Behind the rear crossbeam of a spraying drone stands its power distribution board, and it needs a cover against rain, spray and fingers.

Use the board's forward face as zero and measure aft. The board is varnished, 3.2 mm thick and 104 mm wide, and runs from 88 mm below to 54 mm above the crossbeam's centre line. A carrier ahead of it has four M4 threads at ±20 mm across, 44 mm above and 78 mm below that line. The same screws must hold board and cover. Cables loop up to about 39 mm aft of zero and leave forward, on both sides of the carrier, which is 112 mm wide.

The crossbeam's face is 10 mm ahead of zero; the beam is a channel, open aft, and reaches only 23 mm above and below its centre line. The side beams' inner faces are 153 mm each side of centre, and under them the flanges of the leg sockets reach in to about 131 mm. There is no load beyond handling and rotor wash. Sun all day. 20,000 a year.

This is a sun-exposed shell with no real load, so it is an ASA moulding with a 2.5 mm wall. It is one open box that draws straight off its core.

It is 256 mm wide, which leaves 25 mm to each side beam and about 3 mm to the leg sockets' flanges, and lets the cables turn forward past the carrier inside the cover. The rim reaches 9 mm ahead of the board, 1 mm short of the crossbeam. The roof's inside is 41.5 mm aft, clear of the cable loops. Its edges slope in over the last 22 mm, so water runs off. The joint isn't sealed; the cover sheds water and no more.

Alone it doesn't keep fingers out. On each side of the carrier the front is open for the cables over a width of about 69 mm, up to 34 mm high above the crossbeam and 68 mm below it, and a hand can reach the live board. The carrier's designer is therefore asked for a plastic screen on each side, moulded on the carrier, 5 mm thick and flush with the cover's rim. It reaches out to 124 mm from the centre and stays 1.5 mm inside the cover's wall over the rim's full height. Its slots are 10 mm high, between bars 8 mm high, and open toward that wall, so the cables can be laid in first and the cover then closes the slots' ends. No gap may be over 10 mm. Without these screens the drone mustn't go into use.

Nor does it keep spray out, which drifts in by the same openings and passes a slotted screen. Varnish guards the board, but not the contacts of its power plugs; these must be packed with dielectric grease.

Four hollow posts run down to the board. Each ends in a 2.5 mm floor, so an M4 x 12 screw at the bottom of the well clamps cover and board to the carrier together. A screw at roof level would have to be over 40 mm long.

The part in CadQuery (millimetres):

```python
"""Rear cover."""

import cadquery as cq

SIDES = LEFT, RIGHT = 1, -1
COVER_WALL = 2.5
CLEAR = {3: 3.4, 4: 4.5, 5: 5.5, 6: 6.6}
BUS_T = 3.2
BUS_SCREWS = [(a * 20, b) for a in SIDES for b in (-78, 44)]

TAIL_PLAN = [(-128, -70), (-96, -94), (96, -94), (128, -70), (128, 34), (84, 60), (-84, 60), (-128, 34)]
TAIL_CORNER = 14
TAIL_DEPTH = 44


def outline(z, inset=0):
    """The rounded outline of the cover at height z, moved in by inset."""
    return (
        cq.Workplane("XY", origin=(0, 0, z))
        .polyline(TAIL_PLAN)
        .close()
        .offset2D(-TAIL_CORNER)
        .offset2D(TAIL_CORNER - inset)
        .val()
    )


def stack(levels):
    """A ruled loft through the outline at levels (z, inset)."""
    return cq.Workplane(obj=cq.Solid.makeLoft([outline(z, inset) for z, inset in levels], True))


def posts(spots, d, z0, z1, draft=0):
    """Round bosses, d across at z0 and narrowing toward z1."""
    return (
        cq.Workplane("XY", origin=(0, 0, z0))
        .pushPoints(spots)
        .circle(d / 2)
        .extrude(z1 - z0, taper=draft)
    )


cover = stack([(-9, 0), (TAIL_DEPTH - 22, 1), (TAIL_DEPTH, 12)])  # the rim closes the slots of the carrier's screens
cover = cover.cut(stack([(-10, COVER_WALL), (TAIL_DEPTH - 22.6, COVER_WALL + 1), (TAIL_DEPTH - COVER_WALL, 13.5)]))
cover = cover.union(posts(BUS_SCREWS, 12, BUS_T, TAIL_DEPTH - 1, -0.75))
cover = cover.cut(posts(BUS_SCREWS, 8.2, BUS_T + COVER_WALL, TAIL_DEPTH + 1, -0.75))
cover = cover.cut(posts(BUS_SCREWS, CLEAR[4], 0, 8))

result = cover
```
